The cables of a robot roll round inside its base, and a round guard in two halves encloses them. Design the rear half. It must come off without lifting the robot.

Heights are from the floor, radii from the vertical axis. The base has a round shoulder at 125 mm height. Above it a rim of 439.9 mm radius rises to 164 mm, with M6 threads at 146 mm height, straight to the rear and 80° to each side. The robot's turning plate passes overhead at 574 mm. The cables reach out to a radius of 407 mm. The front half covers the other 180°.

A connector box of about 10 kg hangs on the guard at the rear, on two M6 studs at 252 and 456 mm. Its hose fitting, 76 mm thick, comes through at 305 mm. Water and dust get everywhere. We need 400 a year.

The guard carries little beyond the box, so 2 mm DC01 sheet is enough once it is rolled. The curve stiffens it. All holes are cut by laser in the flat, then the sheet is rolled to an inner radius of 440 mm and powder-coated.

It stands on the base's shoulder and ends at 568 mm. That leaves 6 mm under the turning plate. Inside, the cables have 33 mm of room.

The sheet stops 0.1° short of the half circle at each end. With an equal front half this leaves a seam of about 1.5 mm, so coating and rolling errors don't keep the halves from closing.

Three 7 mm holes take the M6 screws into the base, and two more take the box's studs. The hole for the hose fitting is 82 mm, which leaves 3 mm all round.

The part in CadQuery (millimetres):

```python
"""Rear drum."""

import math
import cadquery as cq


def polar(r, angle, x=0, y=0):
    return x + r * math.cos(math.radians(angle)), y + r * math.sin(math.radians(angle))


SKIRT_Z = 125
DRUM_R, DRUM_TOP, DRUM_SHEET, DRUM_SCREW_Z, DRUM_SCREWS = 442, 568, 2, 146, (-80, 0, 80)
BOX_HOLE_Z = 305
BOX_STUD_Z = (252, 456)

DRUM_HALF = 89.9  # degrees to each side
DRUM_HOLES = [(a, DRUM_SCREW_Z, 7) for a in DRUM_SCREWS]
REAR_DRUM_HOLES = [*DRUM_HOLES, (0, BOX_HOLE_Z, 82), *((0, z, 7) for z in BOX_STUD_Z)]

inner = DRUM_R - DRUM_SHEET
half = (
    cq.Workplane("XY", origin=(0, 0, SKIRT_Z))
    .moveTo(*polar(DRUM_R, -DRUM_HALF))
    .threePointArc((DRUM_R, 0), polar(DRUM_R, DRUM_HALF))
    .lineTo(*polar(inner, DRUM_HALF))
    .threePointArc((inner, 0), polar(inner, -DRUM_HALF))
    .close()
    .extrude(DRUM_TOP - SKIRT_Z)
)

for a, z, d in REAR_DRUM_HOLES:
    plane = cq.Plane(origin=(*polar(DRUM_R - 10, a), z), xDir=(0, 0, 1), normal=(*polar(1, a), 0))
    half = half.cut(cq.Workplane(plane).circle(d / 2).extrude(15))

result = half
```
